Design the wet floor and rear wall of a robot's docking bay. Datum in mm: room floor under the midpoint between the parked tyres' contacts; y rearward, z up.

- Robot: 350 round, 36 N, on a plane through z 24 rising 6° rearward. Tyres 70 across and 20 wide at x ±116; mops 120 across at x ±62, y 99.5, hanging 1 below the plane and free to rise 6.
- Wash tray: hangs 4.3 below that plane, plus feet.
- Base: 344 wide, y −30 to 290, rim at z 128 behind y 69. Two 3.5 screws rise at x ±116, y 0, from posts ending at z 11.
- Dust port: 42 × 24 at y −5. Its duct, 48 wide, runs rearward under the basin, top at z 18.5.
- Charging contacts: x ±49.7, z 84.7, on 17° radii.
- Infrared units, 10 mm: x ±20, z 104.
- Refill nozzle, 10 mm: x 70, z 97, seat y 173.1.
- Drying duct: 38 × 8, z 53.
- Hose elbows, 7 mm sockets at z 15: jets x ±62, y 127.3; drain x −62, y 45.7.

Water and air reach 60 °C; mains parts lie behind. 60,000 a year.

One piece has to park the robot and keep water from the mains, so I mould it in flame-retardant ABS with a 2.4 mm floor and 2.2 mm walls.

Kerbs 6 mm high stand 1.3 to 1.4 mm outside the tyres and steer them in. Chocks 2 mm high before and behind each tyre stop the robot squarely, and two wall ribs centre its body.

The basin's floor falls 1° forward to the drain. Since the parking plane rises at 6°, the basin deepens toward the rear and leaves room under the tray. A 4 mm dam with 30° flanks holds the water at the front while the mops ride over it.

The jets are moulded in, with 1.2 mm mouths above wider feeds. The wall openings all run along y, so one slide from behind makes them. The nozzle's hole is 9.4 mm and grips its 10 mm body. Bosses under the wheel tracks take the screws, where the weight lands.

The model, in CadQuery:

```python
"""Bay liner."""

import math
import cadquery as cq

WALL = 2.0
STATION_WALL = 2.4
DRAFT, RIB_DRAFT = 1.0, 0.6
PILOT, BOSS = 2.8, 7.4  # thread-forming screws
GLUE = 0.1
SQUEEZE = 0.6
SLOPE, AXLE_FLOOR = 6, 24
BODY_R = 175
WHEEL_W = 20
WHEEL_X = 116
ROLLER_Y = -5
MOP_X = 62
MOP_Y = 100
REFILL_X = 70
REFILL_Z = 58
REFILL_Y = 149.5
CONTACT_ANGLE = 17
CONTACT_R = 169.4
CONTACT_Z = 44
LINK_X, LINK_Z = 20, 62  # of the infrared link with the station
HALF_W, FRONT, BACK, CORNER = 172, 34, 290, 35
BAY_TOP = 128
RAMP_Y1 = -30
BAY_R = 181.5
BASIN_R = 62
BASIN_Z = 21.4
BASIN_FALL = 1
TRAY_DEPTH = 2.5
DAM_Y, DAM_H, KERB_X, KERB_H = 29, 4, 127.5, 6
LINER_SCREWS = [(-WHEEL_X, 0), (WHEEL_X, 0)]
PORT_W, PORT_L = 42, 24
CHOCK_Y, CHOCK_H, GUIDE_ANGLE, GUIDE_R, GUIDE_TOP = -12.4, 2, 55, 174, 66
SPRAYS, DRAIN, JET_D, NIPPLE_Z = ((-MOP_X, 128), (MOP_X, 128)), (-MOP_X, 46), 1.2, 15
FITTING_BORE = 3.8
SOCKET_D = 7
DRYER = (0, 212)
ALONG_Y = cq.Location(cq.Plane.named("XZ"))  # sketch (x, z); heights run toward the front
ROBOT = cq.Location((0, 0, AXLE_FLOOR), (1, 0, 0), SLOPE)
ON_SLOPE = cq.Plane(ROBOT)


def tan(degrees):
    return math.tan(math.radians(degrees))


def spot(*point):
    """A point of the robot, where it stands in the dock."""
    return (ROBOT * cq.Location(point)).toTuple()[0]


def slope_z(y):
    return AXLE_FLOOR + y * tan(SLOPE)


def poly(points, radii):
    """A closed polygon with one radius for each corner."""
    points = [cq.Vector(*p) for p in points]
    corners = []
    for before, point, after, r in zip([points[-1], *points[:-1]], points, [*points[1:], points[0]], radii):
        a, b = (point - before).normalized(), (after - point).normalized()
        half = a.getAngle(b) / 2
        setback = r * math.tan(half)
        middle = point + (b - a).normalized() * (r / math.cos(half) - r)
        corners.append((point - a * setback, middle, point + b * setback, r))
    edges = []
    for (start, middle, end, r), following in zip(corners, [*corners[1:], corners[0]]):
        if r:
            edges.append(cq.Edge.makeThreePointArc(start, middle, end))
        edges.append(cq.Edge.makeLine(end, following[0]))
    return cq.Wire.assembleEdges(edges)


def pad(w, h, place, r):
    """A rounded rectangle, as a function of its growth."""

    def outline(grow):
        x, y = w / 2 + grow, h / 2 + grow
        corners = [(-x, -y), (x, -y), (x, y), (-x, y)]
        return poly([(place[0] + dx, place[1] + dy) for dx, dy in corners], [r + grow] * 4)

    return outline


def drafted(outline, z0, z1, draft=DRAFT, on=cq.Location()):
    """An outline, a function of its growth, drawn from z0 to z1, its sides leaning in by the draft."""
    ends = ((z0, 0.0), (z1, -abs(z1 - z0) * tan(draft)))
    wires = [outline(grow).moved(on * cq.Location((0, 0, z))) for z, grow in ends]
    return cq.Workplane(obj=cq.Solid.makeLoft(wires, True))


def discs(d, places, z0, z1, draft=DRAFT, on="XY"):
    """Round posts from z0 to z1, their sides leaning in by the draft."""
    return cq.Workplane(on).workplane(offset=z0).pushPoints(places).circle(d / 2).extrude(z1 - z0, taper=draft)


def strip(path, t, radius, grow=0.0):
    """The section of a strip bent along a path of points, with this inner radius."""
    points = [cq.Vector(*p) for p in path]
    ways = [(b - a).normalized() for a, b in zip(points, points[1:])]
    points[0] = points[0] - ways[0] * grow
    points[-1] = points[-1] + ways[-1] * grow
    t, radius = t + 2 * grow, radius - grow
    left, right = [], []
    for point, a, b in zip(points, [ways[0], *ways], [*ways, ways[-1]]):
        across = cq.Vector(-(a + b).y, (a + b).x) * (t / 2 / (1 + a.dot(b)))
        turn = round(a.cross(b).z, 6)
        left.append(((point + across).toTuple()[:2], turn and radius + t * (turn < 0)))
        right.append(((point - across).toTuple()[:2], turn and radius + t * (turn > 0)))
    corners = left + right[::-1]
    return poly([p for p, _ in corners], [r for _, r in corners])


LINKS = ((-LINK_X, LINK_Z), (LINK_X, LINK_Z))
CONTACT_T = 0.5


def under_slope(depth=0.0):
    """All that lies deeper than this below the sloping floor."""
    return cq.Workplane(ON_SLOPE).workplane(offset=-depth).rect(900, 900).extrude(depth - 100)


BAY_EDGE_Y = FRONT + CORNER
LINER_RIM = ((RAMP_Y1, slope_z(RAMP_Y1)), (BAY_EDGE_Y + 3, slope_z(BAY_EDGE_Y + 3)), (BAY_EDGE_Y + 7, BAY_TOP), (BACK, BAY_TOP))
DOCK_PORT = spot(0, ROLLER_Y, 0)[:2]
DOCK_CONTACTS = [
    spot(
        s * (CONTACT_R + CONTACT_T) * math.sin(math.radians(CONTACT_ANGLE)),
        (CONTACT_R + CONTACT_T) * math.cos(math.radians(CONTACT_ANGLE)),
        CONTACT_Z,
    )
    for s in (-1, 1)
]
DOCK_REFILL = spot(REFILL_X, REFILL_Y - 3, REFILL_Z)  # the middle of the valve's throat
NOZZLE_SEAT = DOCK_REFILL[1] + 33.5
DOCK_LINKS = [spot(x, BODY_R, z)[::2] for x, z in LINKS]
NIPPLES = [spot(*at, 0)[:2] for at in (*SPRAYS, DRAIN)]
BASIN = (
    cq.Location((0, MOP_Y - BASIN_R, BASIN_Z))
    * cq.Location((0, 0, 0), (1, 0, 0), BASIN_FALL)
    * cq.Location((0, BASIN_R - MOP_Y, 0))
)  # the basin's floor
SLOPE_ALONG_X = cq.Plane(ROBOT * cq.Location(cq.Plane.named("YZ")))


def basin_outline(grow=0.0):
    r = BASIN_R + grow
    return poly([(-MOP_X - r, MOP_Y - r), (MOP_X + r, MOP_Y - r), (MOP_X + r, MOP_Y + r), (-MOP_X - r, MOP_Y + r)], (8 + grow, 8 + grow, r, r))


def dam(depth, half):
    """The ridge before the basin, or what lies so deep under its skin. The floating mops ride over it."""
    run, foot = DAM_H / tan(30), -1.2 * depth
    return (
        cq.Workplane(SLOPE_ALONG_X)
        .polyline([(DAM_Y - 1 - run, foot), (DAM_Y + 1 + run, foot), (DAM_Y + 1, foot + DAM_H), (DAM_Y - 1, foot + DAM_H)])
        .close()
        .extrude(half, both=True)
    )


lean = (BAY_TOP - slope_z(BAY_EDGE_Y)) * tan(RIB_DRAFT)
liner = discs(2 * (BAY_R + lean + 2.2), [(0, -1)], BAY_TOP, 0, RIB_DRAFT)
liner = liner.intersect(
    cq.Workplane(origin=(0, BAY_EDGE_Y - 5, 0)).box(2 * (HALF_W - 3.7), BACK - BAY_EDGE_Y + 5, BAY_TOP, centered=(True, False, False))
)
liner = liner.union(
    cq.Workplane(origin=(0, RAMP_Y1, 0)).box(2 * (HALF_W - 1), BAY_EDGE_Y - 5 - RAMP_Y1, slope_z(BAY_EDGE_Y), centered=(True, False, False))
)
liner = liner.intersect(
    cq.Workplane("YZ").polyline([*LINER_RIM, (BACK, -10), (RAMP_Y1, -10)]).close().extrude(2 * HALF_W, both=True)
)
liner = liner.cut(discs(2 * (BAY_R + lean), [(0, -1)], BAY_TOP, 0, RIB_DRAFT).cut(under_slope()))

# Kerbs steer the wheels in, chocks before and behind them square the robot, and two ribs centre its body
guide_l = BAY_R - GUIDE_R - 0.9
guide_w = 1.8 + 2 * GUIDE_TOP * tan(RIB_DRAFT)
guide = (
    cq.Workplane(origin=(BAY_R - guide_l / 2, 0, 0))
    .slot2D(guide_l + guide_w, guide_w)
    .workplane(offset=GUIDE_TOP)
    .slot2D(guide_l + 1.8, 1.8)
    .loft(ruled=True)
)
for s in (-1, 1):
    liner = liner.union(guide.rotate((0, 0, 0), (0, 0, 1), 90 + s * GUIDE_ANGLE))
liner = liner.union(
    cq.Workplane(ON_SLOPE)
    .rarray(2 * WHEEL_X, 2 * abs(CHOCK_Y), 2, 2)
    .rect(WHEEL_W + 6, 3 * CHOCK_H + 0.6)
    .extrude(CHOCK_H, taper=56)
)
kerb_path = [(KERB_X + 7.5, -20), (KERB_X + 1, -5), (KERB_X + 1, BAY_EDGE_Y + 3)]
kerb = drafted(lambda grow: strip(kerb_path, 2, 6, grow), BASIN_Z + 20, BASIN_Z - 5, -RIB_DRAFT).intersect(under_slope(-KERB_H))
liner = liner.union(kerb).union(kerb.mirror("YZ")).union(dam(0, KERB_X + 1))
liner = liner.cut(under_slope(STATION_WALL)).cut(dam(STATION_WALL, KERB_X - 1))

# The basin under the wash tray falls to its drain; the jets stand up through the tray
liner = liner.union(
    drafted(lambda grow: basin_outline(2.2 + grow), -STATION_WALL, 25, -3, BASIN).intersect(under_slope(STATION_WALL - 0.4))
)
liner = liner.cut(drafted(basin_outline, 0, 25, -3, BASIN).intersect(under_slope(-0.1)))
jet_top = slope_z(SPRAYS[0][1]) - TRAY_DEPTH
liner = (
    liner.union(discs(SOCKET_D, NIPPLES, BASIN_Z - 0.5, NIPPLE_Z, RIB_DRAFT))
    .union(discs(SOCKET_D - 0.4, NIPPLES[:2], jet_top, BASIN_Z + 1, -DRAFT))
    .cut(discs(FITTING_BORE, NIPPLES[:2], NIPPLE_Z, jet_top - WALL))
    .cut(discs(JET_D, NIPPLES[:2], 0, BAY_TOP, 0))
    .cut(discs(FITTING_BORE + 0.4, NIPPLES[2:], 0, BAY_TOP, 0))
)
liner = liner.cut(drafted(pad(PORT_W, PORT_L, DOCK_PORT, 3), slope_z(ROLLER_Y) - 5, slope_z(ROLLER_Y) + 3, -DRAFT))

# Short screw bosses under the floor, each with a pilot hole
liner = liner.union(discs(BOSS, LINER_SCREWS, 11, slope_z(0) - 1.9, -DRAFT))
liner = liner.cut(discs(PILOT, LINER_SCREWS, 11, slope_z(0) - 1.9, 0))

# sleeve of the nozzle
liner = liner.union(
    discs(14, [DOCK_REFILL[::2]], -NOZZLE_SEAT, -NOZZLE_SEAT + 14, -DRAFT, "XZ").cut(discs(2 * BAY_R + 3, [(0, -1)], 0, BAY_TOP, 0))
)

# Windows for the contacts and the drying air, seats for the nozzle and the infrared link
windows = [pad(14, 14, (x * BAY_R / CONTACT_R + math.copysign(1.5, x), z), 2) for x, _, z in DOCK_CONTACTS]
windows.append(pad(40, 10, (DRYER[0], 53), 3))
for window in windows:
    liner = liner.cut(drafted(window, -BAY_R - 8, -BAY_R + 22, DRAFT, ALONG_Y))
liner = liner.cut(discs(10 - SQUEEZE, [DOCK_REFILL[::2]], -BAY_R - 8, -BAY_R + 22, 0, "XZ"))
liner = liner.cut(discs(10 + GLUE, DOCK_LINKS, -BAY_R - 8, -BAY_R + 22, 0, "XZ"))

result = liner
```
